This shoe carries a 155×300 mm stack of stamping-die plates across a 100 mm press-bed slot running along the feed, under up to 125 kN; 20 a year, within 300×400 mm. From its underside's centre (x across, y along the feed) it holds 25 mm pressed posts at (100,±110), (−100,−110), (−100,105); 8 mm dowels at (±66,±120); M8 screws from below at (±66,±134), (−66,82), (66,68), (−66,11), (66,−64); M8 plugs under 6 mm lifter springs at x=34 (y=−140/−120/−100/−80/−60/−41/−23), x=−34 (y=−140/−120/−100/−80/−63/−47/−32), x=5 (y=−82 to 55.5 every 12.5, 80.5, 105.5), (−10,−90), (−11,86.75); and M12 eye bolts in its +y end. It clears 16 mm pins at (±58,±100), 8.5 mm screw heads at (13.5,−132), (13,−107), (−18,−50), (19.5,0.5), (−28.5,22), (19.5,41.5), (30,79), (−29,87), (11.5,124), and falling pieces at 29×4@(8.5,−132), 3×8@(−0.5,−107), 20×3@(−14.5,−69.5), 14×8@(−19,−19.5), 16×8@(19.5,−13.25), 13×3@(19.5,11.75), 9×13@(−28.5,36.75), 15×18@(19.5,59), 7×14@(30,93.5), 40-wide@(−4,y>142), and air@(5,68).

Bending over the slot is the main load. The weakest line is near x = 4, where spring holes and openings leave about 170 mm of the 340 mm length. At 32 mm thick, 125 kN in mid-span gives 125,000 x 100 / 4 / (170 x 32² / 6) = 108 MPa, which C45 carries unhardened.

The outline is 255 x 340 mm. That leaves 50 mm each side of the plate stack, enough for the posts with 15 mm of steel outside their bores, and for clamps between them.

The shoe is milled and ground flat, and the post seats are bored in one set-up so that they stay parallel. Openings have 4.5 mm corners for a stout cutter, and neighbouring drops share a window. Screw heads sink into 12 mm deep counterbores. The spring holes are 6.8 mm right through, with M8 thread only in the lowest 16 mm. Holes of 9 mm reach the screw heads that no window already uncovers.

The model, in CadQuery:

```python
"""Lower shoe."""

import cadquery as cq

SHOE_W, SHOE_L, SHOE_T, SHOE_EDGE = 255, 340, 32, 1
PITCH = 12.5
FIRST_STATION = -132


def mirrored(x, y):
    return [(sx * x, sy * y) for sx in (-1, 1) for sy in (-1, 1)]


def station(k):
    return FIRST_STATION + k * PITCH


POST_OFFSET = 5  # of one post, so that the halves go together one way only
POSTS = [(x, y - POST_OFFSET * (x < 0 < y)) for x, y in mirrored(100, 110)]
POST_D = 25
PINS = mirrored(58, 100)
CARRIER_X = 5


def within(box, items):
    x, y, w, l = box
    return [item for item in items if abs(item[0] - x) < w / 2 and abs(item[1] - y) < l / 2]


def outside(boxes, items):
    return [item for item in items if not any(within(box, [item]) for box in boxes)]


EXIT_X, EXIT_W = -4, 44
INSERT_SCREWS = [(13.5, -132), (13, -107), (-18, -50), (19.5, 0.5), (-28.5, 22), (19.5, 41.5), (30, 79), (-29, 87), (11.5, 124)]
GUIDE_LIFTERS = [(34, y) for y in (-140, -120, -100, -80, -60, -41, -23)] + [(-34, y) for y in (-140, -120, -100, -80, -63, -47, -32)]
PILOT_LIFTERS = [(CARRIER_X, station(k)) for k in (*range(4, 16), 17, 19)]
BAR_LIFTERS = [(-10, -90), (-11, station(17.5))]
LIFTERS = [*GUIDE_LIFTERS, *PILOT_LIFTERS, *BAR_LIFTERS]
LIFTER_PLUG_M = 8
LIFTER_PLUG_TAP = 16
SHOE_WINDOWS = [(8.5, -132, 33, 11), (-0.5, -107, 10, 14), (-14.5, -69.5, 24, 10), (-19, -19.5, 16, 15), (19.5, -13.25, 18, 15), (19.5, 11.75, 18, 10), (-28.5, 36.75, 12, 17), (19.5, 59, 18, 23),
                (8, 68, 14, 12), (30, 93.5, 10, 17), (EXIT_X, 160, EXIT_W, 38)]
SHOE_ACCESS = outside(SHOE_WINDOWS, INSERT_SCREWS)
POCKET_R = 4.5
BOLT_ROOM_D = 17
SCREW = {5: (5.5, 8.5, 10, 4), 8: (9, 13, 14, 6)}
TAP_DRILL = {4: 3.3, 5: 4.2, 8: 6.8, 12: 10.2}
RUN_OUT = 4  # the tap drill goes on past the thread
BIG = 8
SHOE_SINK = 12
DIE_SCREWS = [*mirrored(66, 134), (-66, 82), (66, 68), (-66, 11), (66, -64)]
DIE_DOWELS = mirrored(66, 120)
RAM_M = 12
EYE_X, EYE_TAP = (-90, 90), 24  # eye threads M12 in the far end of each shoe, from which a half is hung to turn it over


def slab(width, length, thick, edge):
    return (
        cq.Workplane("XY")
        .box(width, length, thick, centered=(True, True, False))
        .edges("|Z").fillet(2 * edge)
        .faces("|Z").edges().chamfer(edge)
    )


def holes(places, d, depth):
    return cq.Workplane("XY").pushPoints(places).circle(d / 2).extrude(depth)


def window(x, y, w, l, depth, radius):
    return (
        cq.Workplane("XY")
        .center(x, y)
        .rect(w, l)
        .extrude(depth)
        .edges("|Z").fillet(radius)
    )


def eye_holes(d, depth):
    return (
        cq.Workplane("XZ", origin=(0, SHOE_L / 2, SHOE_T / 2))
        .pushPoints([(x, 0) for x in EYE_X])
        .circle(d / 2)
        .extrude(depth)
    )


shoe = (
    slab(SHOE_W, SHOE_L, SHOE_T, SHOE_EDGE)
    .cut(holes(POSTS, POST_D, SHOE_T))
    .cut(holes(PINS, BOLT_ROOM_D, SHOE_T))
    .cut(holes(DIE_DOWELS, BIG, SHOE_T))
    .cut(holes(DIE_SCREWS, SCREW[BIG][0], SHOE_T))
    .cut(holes(DIE_SCREWS, SCREW[BIG][2], SHOE_SINK))
    .cut(holes(LIFTERS, TAP_DRILL[LIFTER_PLUG_M], SHOE_T))
    .cut(holes(LIFTERS, LIFTER_PLUG_M, LIFTER_PLUG_TAP))
    .cut(holes(SHOE_ACCESS, SCREW[BIG][0], SHOE_T))
    .cut(eye_holes(RAM_M, EYE_TAP))
    .cut(eye_holes(TAP_DRILL[RAM_M], EYE_TAP + RUN_OUT))
)
for x, y, w, l in SHOE_WINDOWS:
    shoe = shoe.cut(window(x, y, w, l, SHOE_T, POCKET_R))

result = shoe
```
